When a welding tool of 8 kg is parked nose down at 16 degrees, its gear case lies in this rest on top of a 19 mm stainless post. The post ends 158.1 mm above the floor. Two round bosses under the case, 28 mm apart, come down to 161.1 mm above the floor at 9.5 mm ahead of the post's axis, and the drill, up to 75 mm wide, is lowered in from above and must be caught on both sides up to a height of 186 mm. It carries up to 80 N downward and 24 N sideways at that height, where the stand tips (80 N x 55 mm / 186 mm); 2,000 a year are made.

The rest has to take two sloping bosses and stop the tool from rolling off sideways. A U bent from one strip of 3 mm 304 sheet gives floor and arms in two bends, and it welds to the stainless post.

The 3 mm floor fills the height between post and bosses. The strip is 19 mm wide, like the post, so its front edge lies 9.5 mm ahead of the post's axis, just where the bosses come down. They rest on that edge, and behind it the slope lifts them clear.

The arms stand 77 mm apart, so the 75 mm drill drops in with at least 1 mm a side. They rise 25 mm above the floor. If one arm takes the whole side push, it sees 24 N x 25 mm / 28.5 mm³ = 21 MPa at its root, which 304 stands easily.

CAD program (build123d, mm):

```python
"""Cradle. x = 0 is the post's axis, with +x toward the tool's nose; z = 0 is the top of the cradle's own floor, 161.1 mm above the ground."""

import math
from build123d import *

POST_X = 97.5
CRADLE_L, CRADLE_GAP, CRADLE_TOP, CRADLE_T = 19, 77, 186, 3
TOOL_X, TOOL_Z, TOOL_TILT = 13, 196.5, 16
CASE_SCREWS = ((-63, 25.5, 17.5), (-63, -25.5, 17.5), (-74, 14, -56.5), (-74, -14, -56.5))  # under the heads
CASE_BOSS_D = 11
X = Vector(1, 0, 0)
Z = Vector(0, 0, 1)


def sin(angle):
    return math.sin(math.radians(angle))


def cos(angle):
    return math.cos(math.radians(angle))


def tan(angle):
    return math.tan(math.radians(angle))


def across(x):
    """Sketch plane at x, with y and z as its axes."""
    return Plane.YZ.offset(x)


def outline(plane, corners):
    """A face from corners (u, v) or (u, v, radius)."""
    spots = [plane.from_local_coords((c[0], c[1], 0)) for c in corners]
    ends = []
    for k, (corner, spot) in enumerate(zip(corners, spots)):
        if len(corner) < 3:
            ends.append((spot, None, spot))
            continue
        back, ahead = (spots[k - 1] - spot).normalized(), (spots[(k + 1) % len(spots)] - spot).normalized()
        half = back.get_angle(ahead) / 2
        leg, rise = corner[2] / tan(half), corner[2] / sin(half) - corner[2]
        ends.append((spot + back * leg, spot + (back + ahead).normalized() * rise, spot + ahead * leg))
    edges = []
    for k, (start, middle, end) in enumerate(ends):
        if (start - ends[k - 1][2]).length > 1e-6:
            edges.append(Edge.make_line(ends[k - 1][2], start))
        if middle is not None:
            edges.append(Edge.make_three_point_arc(start, middle, end))
    return Face(Wire(edges))


def folded(plane, path, t):
    """Section of a sheet that lies left of path and is bent at an inside radius of its thickness t."""
    spots = [Vector(*p) for p in path]
    lefts = [Z.cross((b - a).normalized()) for a, b in zip(spots, spots[1:])]
    near, far = [], []
    for spot, a, b in zip(spots, lefts[:1] + lefts, lefts + lefts[-1:]):
        other, bend = spot + (a + b) * (t / (1 + a.dot(b))), a.cross(b).Z
        radii = ((), ()) if a is b else ((2 * t,), (t,)) if bend > 0 else ((t,), (2 * t,))
        near.append((spot.X, spot.Y, *radii[0]))
        far.append((other.X, other.Y, *radii[1]))
    return outline(plane, near + far[::-1])


def cradle_floor():
    """Height at which the gear case's lower bosses meet the cradle's front edge."""
    under = CASE_SCREWS[2][2] - CASE_BOSS_D / 2 + 0.1  # with their draft
    return TOOL_Z + under / cos(TOOL_TILT) - (CRADLE_L / 2 - POST_X - TOOL_X) * tan(TOOL_TILT)


half, top = CRADLE_GAP / 2 + CRADLE_T, round(CRADLE_TOP - cradle_floor())
with BuildPart() as cradle:
    extrude(folded(across(0), [(-half, top), (-half, -CRADLE_T), (half, -CRADLE_T), (half, top)], CRADLE_T), CRADLE_L / 2, dir=X, both=True)

result = cradle.part
```
